- Holds a radio board in poured polyurethane beside a servo, in a damp cistern; 10,000 a year.
- Datum: x = 0 on the rear face of the servo's wall, z = 0 on the lower shelf's outer face, y = 0 on the case's back, y backward. The case slides on toward +x.
- Shelves: outer faces at z 0 and 56.7, 2.4 mm thick, from x -13 to 0. On each inner face is a rail 2 mm wide, 1.2 high, 0.2 mm behind y = 0.
- A springy leaf for latching rises from the lower rail to z = 33.7, flush with the rail's front, 2 mm thick, from x = -3 to 3.
- A housing arm fills x above 0, z above 50.2, forward to y = -10.4.
- Servo side at y = 4.1, z 6.2 to 46.2, back to x = -23.5; its tail needs steadying.
- Board: 25 x 53 x 1.6 mm, centred at (-15, 28.4), with 2.2 mm holes at (-5.5, 4.9) and (-24.5, 38.4). Parts face forward, up to 2 mm high, but for a lamp that reaches 9.2 mm and must stay visible.
- Five cores leave backward at (-25.4, 12.4) through a rubber block, 4.5 x 14.5 x 3 mm when squeezed.

Liquid resin needs a tub with one open face. ABS suits it: polyurethane clings to it, and radio waves pass. It is injection moulded with 1.2 mm walls and a 1.4 mm floor, 36.1 x 56.7 x 16.3 mm outside.

Four posts hold the board 6.4 mm above the back. That leaves 2 mm over the rubber block's collar, so resin flows round each core. Two posts carry studs, staked over the board before the pour. The block sits on a 1 mm ledge in the back's only hole.

Two runners, each 9 mm long, hook behind the rails with 0.2 mm of play. Their grooves need two short slides in the mould. A nose clicks 1.3 mm behind the leaf, so no screw is needed. The upper corner is notched 10.6 mm deep to clear the housing's arm. A rib on the back ends 0.1 mm from the servo and steadies its tail.

The part in CadQuery (millimetres):

```python
"""Receiver case, drawn lying on its back: x here is the brief's x - 3, y is its z + 19.8, and z is its y reversed."""

import math
import cadquery as cq

DRAFT = 0.6
LEAN = math.tan(math.radians(DRAFT))
PLAY = 0.2
LEAD_IN, INNER_BLEND = 0.3, 0.5
SHAFT_Z = 56
SERVO_LENGTH, SERVO_WIDTH = 40, 20
SHAFT_FROM_END = 10
SERVO_TOP = SHAFT_Z + SHAFT_FROM_END
SERVO_BOTTOM = SERVO_TOP - SERVO_LENGTH
STUD_D = 2
STUD_HEAD_D = 3.7
STUD_HEAD = 0.9
WALL = 3
TOP_Z, BOTTOM_Z = 76.5, 19.8
SHELVES = ((TOP_Z, -1), (BOTTOM_Z, 1))  # outer face, and the way inward
SHELF_THICK, RAIL_WIDTH, RAIL_HIGH = 2.4, 2, 1.2
LATCH_BACK = -6
SEAT_PLAY = 0.1
CASE_LEFT, CASE_RIGHT, CASE_BACK, CASE_DEPTH = -32.4, 3.7, -14.1, 16.3
CASE_WALL = 1.2
CASE_FLOOR = 1.4
NOTCH_Z, NOTCH_DEPTH = 65.3, 10.6
RUNNER_ENDS, RUNNER_LENGTH, RUNNER_THICK = (-WALL - PLAY, LATCH_BACK - 2 * PLAY), 9, 1.6  # upper and lower
BOARD_THICK = 1.6
BOARD_X, BOARD_LIFT = -18, 6.4
BOARD_Z = (TOP_Z + BOTTOM_Z) / 2
BOARD_HOLES = ((-9.5, 23.5), (9.5, -10))
BOARD_RESTS, POST_D = ((-9.5, -10), (3, 22)), 3.2
PADS_AT = (10.4, 16)
GROMMET_SEAT = (4.5, 14.5)
GROMMET_HIGH = 3
GROMMET_CORNER = 1.5
GROMMET_LEDGE = 1
BEARING_RIB_X, NOSE, NOSE_WIDTH, NOSE_TOP = -20, 1.3, 3.5, 51


def span(z, u0, u1, v0, v1):
    """A rectangle by its edges, at that height."""
    corners = [(u0, v0, z), (u1, v0, z), (u1, v1, z), (u0, v1, z)]
    return cq.Wire.makePolygon([cq.Vector(*corner) for corner in corners], close=True)


def loft(sections):
    """A solid with straight sides through the sections."""
    return cq.Workplane(obj=cq.Solid.makeLoft(sections, True))


def stud(staked, grip):
    """A stud that holds the board: as moulded, or with its head staked over."""
    if staked:
        return (
            cq.Workplane("XY")
            .circle(STUD_D / 2)
            .extrude(grip)
            .faces(">Z")
            .workplane()
            .circle(STUD_HEAD_D / 2)
            .extrude(STUD_HEAD)
        )
    high = grip + STUD_HEAD * (STUD_HEAD_D / STUD_D) ** 2
    return cq.Workplane(obj=cq.Solid.makeCone(STUD_D / 2 + high * LEAN / 2, STUD_D / 2 - high * LEAN / 2, high))


def on_board(at):
    """A place on the board, in the case's own plane."""
    return BOARD_X - at[0], BOARD_Z - at[1]


def grommet_section(z, more):
    """The outline of the grommet's seat, grown by so much a side."""
    width, length = GROMMET_SEAT
    x, y = on_board(PADS_AT)
    return (
        cq.Workplane("XY", origin=(x, y, z))
        .rect(width - 2 * GROMMET_CORNER, length - 2 * GROMMET_CORNER)
        .offset2D(GROMMET_CORNER + more)
    )


def case_room(top, staked=True):
    """The inside of the receiver's case up to that height."""
    insets = [(z, CASE_WALL + (CASE_DEPTH - z) * LEAN) for z in (CASE_FLOOR, top)]
    room = loft([span(z, CASE_LEFT + d, CASE_RIGHT - d, BOTTOM_Z + d, TOP_Z - d) for z, d in insets])
    insets = [(z, CASE_WALL + (NOTCH_DEPTH - z) * LEAN) for z in (0, NOTCH_DEPTH + CASE_WALL)]
    room = room.cut(loft([span(z, -WALL - d, CASE_RIGHT + 1, NOTCH_Z - d, TOP_Z + 1) for z, d in insets]))
    room = room.faces("<Z").edges().fillet(INNER_BLEND)

    # A collar for the grommet ends short of the board, so that the resin flows round each core
    (x, y), (width, length) = on_board(PADS_AT), GROMMET_SEAT
    rows = [(z, CASE_WALL - (z - CASE_FLOOR) * LEAN) for z in (CASE_FLOOR, CASE_FLOOR + GROMMET_HIGH)]
    room = room.cut(
        loft([span(z, CASE_LEFT, x + width / 2 + d, y - length / 2 - d, y + length / 2 + d) for z, d in rows])
    )

    # Four posts carry the board, and two studs are staked over it before the resin is poured
    post = cq.Workplane(obj=cq.Solid.makeCone(POST_D / 2 + 0.1, POST_D / 2, BOARD_LIFT - CASE_FLOOR))
    for x, y in map(on_board, BOARD_HOLES + BOARD_RESTS):
        room = room.cut(post.translate((x, y, CASE_FLOOR)))
    board_stud = stud(staked, BOARD_THICK)
    for x, y in map(on_board, BOARD_HOLES):
        room = room.cut(board_stud.translate((x, y, BOARD_LIFT)))
    return room


staked = True

insets = [(z, (CASE_DEPTH - z) * LEAN) for z in (0, CASE_DEPTH)]
case = loft([span(z, CASE_LEFT + d, CASE_RIGHT - d, BOTTOM_Z + d, TOP_Z - d) for z, d in insets])
insets = [(z, (NOTCH_DEPTH - z) * LEAN) for z in (0, NOTCH_DEPTH)]
case = case.cut(loft([span(z, -WALL - d, CASE_RIGHT + 1, NOTCH_Z - d, TOP_Z + 1) for z, d in insets]))
case = case.cut(case_room(CASE_DEPTH, staked))

# The case's only opening: the grommet's seat, with a lead-in and a ledge
seat, mouth = CASE_FLOOR, CASE_FLOOR + GROMMET_HIGH
rows = ((seat, 0), (mouth - LEAD_IN, GROMMET_HIGH * LEAN), (mouth, LEAD_IN))
case = case.cut(loft([grommet_section(z, more).val() for z, more in rows]))
case = case.cut(grommet_section(0, -GROMMET_LEDGE).extrude(CASE_FLOOR))

# Two runners that hook behind the rails, a nose for the latch, and a rib that steadies the servo's tail
stem, lip, groove = SHELF_THICK + RAIL_HIGH + PLAY, SHELF_THICK + PLAY, RAIL_WIDTH + 2 * PLAY
corners = (
    (stem, 0),
    (stem + RUNNER_THICK, 0),
    (stem + RUNNER_THICK - 0.1, groove + RUNNER_THICK),
    (lip, groove + RUNNER_THICK),
    (lip, groove),
    (stem, groove),
)
for (edge, way), end in zip(SHELVES, RUNNER_ENDS):
    runner = (
        cq.Workplane("YZ", origin=(end, 0, 0))
        .polyline([(edge + way * u, -v) for u, v in corners])
        .close()
        .extrude(-RUNNER_LENGTH)
    )
    case = case.union(runner)

crest = PLAY + NOSE
nose = (
    cq.Workplane("XZ", origin=(0, NOSE_TOP, 0))
    .polyline([(PLAY, 0), (PLAY, -crest), (PLAY + 0.6, -crest), (CASE_RIGHT - 0.3, 0)])
    .close()
    .extrude(NOSE_WIDTH)
)
case = case.union(nose)

insets = [(z, -z * LEAN) for z in (CASE_BACK + SERVO_WIDTH / 2 + SEAT_PLAY, 0)]
rib = loft(
    [
        span(z, BEARING_RIB_X - 0.6 + d, BEARING_RIB_X + 0.6 - d, SERVO_BOTTOM + 4 + d, SERVO_TOP - 4 - d)
        for z, d in insets
    ]
)
case = case.union(rib)

result = case
```
